Please design the foot under each gantry post; we need 48 a year. Datum is the post's centre. The post is a hollow section, 300 mm along the beams and 200 mm across them, and it is welded on top. Floor cables run 180 mm outboard of the post's centre, so stay clear of them; inboard the floor is free. The foot is held to a concrete floor by M20 anchors.

The post brings 12 kN down. If the carriage hits its end buffers at full speed, each foot also sees 20 kN along the beams and about 25 kN m in the same direction. One foot per gantry takes an M8 earth screw, and I want one part for all four corners. Dry indoor hall.

The 25 kN m decides this part. With anchors 380 mm apart along the beams, two of them share 25/0.38 = 66 kN, or 33 kN each if they pull evenly, before the weight helps.

The cables leave little room outboard, so I shift a 460 mm square plate 90 mm inboard. It then ends 140 mm outboard of the post's centre and leaves 40 mm beside the post for the weld. The inboard anchors stand 170 mm from the post's wall, the outboard ones 40 mm. The shift also makes the pull uneven: if the floor pushes back straight under the post, the outboard anchor takes 270/360 of the 66 kN, or 49 kN. Choose the anchors and their depth for 49 kN each, not 33 kN.

An inboard anchor pulls 33 kN at most, at a corner of the plate. From 40 mm inside the edge that pull spreads at 45°, to 210 mm at the post's wall. There 33 kN x 170 mm on 210 x 25²/6 gives 256 MPa at the surface, above the 225 MPa at which S235 this thick yields. The full plastic section, 210 x 25²/4, needs only 171 MPa, so a full-speed hit may leave the plate slightly bent, but it holds. The outboard anchor's 49 kN x 40 mm, on 80 mm of plate, needs 157 MPa in the same way. A 15 mm plate would need 475 MPa at the inboard anchor, so it is 25 mm.

It is laser-cut from S235, which welds readily. The 26 mm holes leave each anchor 3 mm all round. The M8 earth thread is tapped on the plate's midline, so the same plate fits front and rear.

The model, in build123d:

```python
"""Post foot. The origin is the middle of its underside, 90 mm inboard of the post's centre; x runs along the beams."""

from build123d import *

X = Vector(1, 0, 0)
Z = Vector(0, 0, 1)
ON_FLOOR = (Align.CENTER, Align.CENTER, Align.MIN)
SIDES = (-1, 1)
FOOT_T = 25
FOOT_SIDE = 460
ANCHORS = (380, 360)
EARTH_AT = (190, 0)


def at(x, y, z, up=Z, along=None):
    """A place: the piece's z points along up, its x along along; a piece that lies level keeps its y upward."""
    return Location(Plane((x, y, z), along or (X if abs(up.Z) > 0.9 else Z.cross(up)), up))


def grid(dx, dy, x=0, y=0):
    return list(dict.fromkeys((x + i * dx / 2, y + j * dy / 2) for i in SIDES for j in SIDES))


def holes(d, points, way, depth):
    with Locations([at(*p, way) for p in points]):
        Cylinder(d / 2, depth, align=ON_FLOOR, mode=Mode.SUBTRACT)


def circles(d, points):
    with Locations(points):
        Circle(d / 2, mode=Mode.SUBTRACT)


def plate(w, h, t, r=5, d=None, points=()):
    with BuildPart() as piece:
        with BuildSketch():
            RectangleRounded(w, h, r)
            if d:
                circles(d, points)
        extrude(amount=t)
    return piece.part


with BuildPart() as foot:
    add(plate(FOOT_SIDE, FOOT_SIDE, FOOT_T, 15, 26, grid(*ANCHORS)))
    holes(8, [(*EARTH_AT, 0)], Z, FOOT_T)

result = foot.part
```
